- The turning base of a lead shield that rotates round a fixed detector. Heights are from the part's lower face.
- Bearings: two, 75 x 95 x 10 mm, at 2 to 12 and 34 to 44 mm, on a fixed sleeve inside. A circlip of 83.6 mm outside diameter goes onto the sleeve from above, after this part is on.
- Below: a toothed drive ring, six M3 screws on a 51.25 mm radius. Its collar, 94.92 mm across and 1.9 mm high, enters this part's bore and centres it. It also holds the lower bearing up.
- Above: the shield, a steel shell of 106 mm outside and 102 mm bore, 6.4 kg, standing at 65 mm. Two M4 screws enter radially 5 mm above its foot, at 60° and 120°.
- An index magnet, 6 x 3 mm, faces outward at 4.5 mm height and 90°.
- Threefold jolts; 20 rpm; rain and snow. 3 a year.

A heavy shield above two close bearings shows every error of alignment, so bearing seat, shoulder and shield seat are turned on one axis, in 6061.

The body is 110 mm across. Its bore takes both bearings with 0.02 mm interference up to a shoulder at 44 mm. Above that it narrows only to 91 mm: enough to hold the 95 mm bearing, yet wide enough for the circlip to pass from above, which spreads from 83.6 to 86.6 mm on its way over the 75 mm sleeve.

On top a 101.6 mm spigot, 12 mm high, centres the shell with 0.4 mm play. Its long lead-in helps when 6.4 kg is lowered onto it by hand. The shell's weight rests on the face at 65 mm, and the two radial M4 threads only keep it from lifting or turning.

The M3 threads below are 8 mm deep. The magnet's pocket is 3.2 mm deep, so the magnet sits just below the surface, between two of these threads.

The part in OpenSCAD (millimetres):

```openscad
// Shield cup.

$fn = 96;

PITCH = 0.5;  // M3
LEAD = 0.5;  // lead-in chamfers
HEAD_BEARING_OD = 95;
HEAD_BEARING_W = 10;
HEAD_BEARING_Z = [268, 300];
HEAD_BEARING_TIGHT = 0.02;  // N7 seats
PULLEY_Z = 252;
PULLEY_H = 14;
PULLEY_SCREWS = 6;
PULLEY_PCR = 51.25;
CUP_Z = PULLEY_Z + PULLEY_H;
CUP_D = 110;
CUP_H = 65;
CUP_SHOULDER_D = 91;
SPIGOT_PLAY = 0.4;  // the shield's seat: its land is too short to wedge
SPIGOT_L = 12;
SPIGOT_LEAD = [1.75, 3];
SHIELD_D = 106;
SHELL_WALL = 2;
SHIELD_SCREWS = [60, 120];  // degrees from +x
SHIELD_SCREW_Z = 5;
INDEX_Z = 270.5;
MAGNET_ANGLE = 90;  // degrees from +x
MAGNET_HOLE = [6.1, 3.2];  // the pocket's diameter and depth

SPIGOT_D = SHIELD_D - 2 * SHELL_WALL - SPIGOT_PLAY;

CUP_TAP = 8;
CUP_DRILL = 11;

eps = 0.01;

// A place on a cylinder about z, looking outward.
module radial(angle, radius, z) {
    rotate([0, 0, angle])
        translate([radius, 0, z])
            rotate([0, 90, 0])
                children();
}

// A hole down along -z from the origin.
module hole(radius, depth) {
    translate([0, 0, -depth])
        cylinder(r = radius, h = depth + eps);
}

// Half section of the cup: (radius, z) corners.
module cup_outline() {
    seat = (HEAD_BEARING_OD - HEAD_BEARING_TIGHT) / 2;
    stop = HEAD_BEARING_Z[1] + HEAD_BEARING_W - CUP_Z;
    spigot = SPIGOT_D / 2;
    top = CUP_H + SPIGOT_L;
    polygon([
        [seat + LEAD, 0],
        [CUP_D / 2, 0],
        [CUP_D / 2, CUP_H - LEAD],
        [CUP_D / 2 - LEAD, CUP_H],
        [spigot, CUP_H],
        [spigot, top - SPIGOT_LEAD[1]],
        [spigot - SPIGOT_LEAD[0], top],
        [CUP_SHOULDER_D / 2, top],
        [CUP_SHOULDER_D / 2, stop],
        [seat, stop],
        [seat, LEAD]
    ]);
}

module cup() {
    difference() {
        rotate_extrude($fn = 360)
            cup_outline();

        for (i = [0 : PULLEY_SCREWS - 1])
            rotate([0, 0, i * 360 / PULLEY_SCREWS])
                translate([PULLEY_PCR, 0, -eps]) {
                    cylinder(r = 1.5, h = CUP_TAP + eps);
                    cylinder(r = (3 - PITCH) / 2, h = CUP_DRILL + eps);
                }

        for (angle = SHIELD_SCREWS)
            radial(angle, CUP_D / 2, CUP_H + SHIELD_SCREW_Z)
                hole(2, 12);

        radial(MAGNET_ANGLE, CUP_D / 2, INDEX_Z - CUP_Z)
            hole(MAGNET_HOLE[0] / 2, MAGNET_HOLE[1]);
    }
}

cup();
```
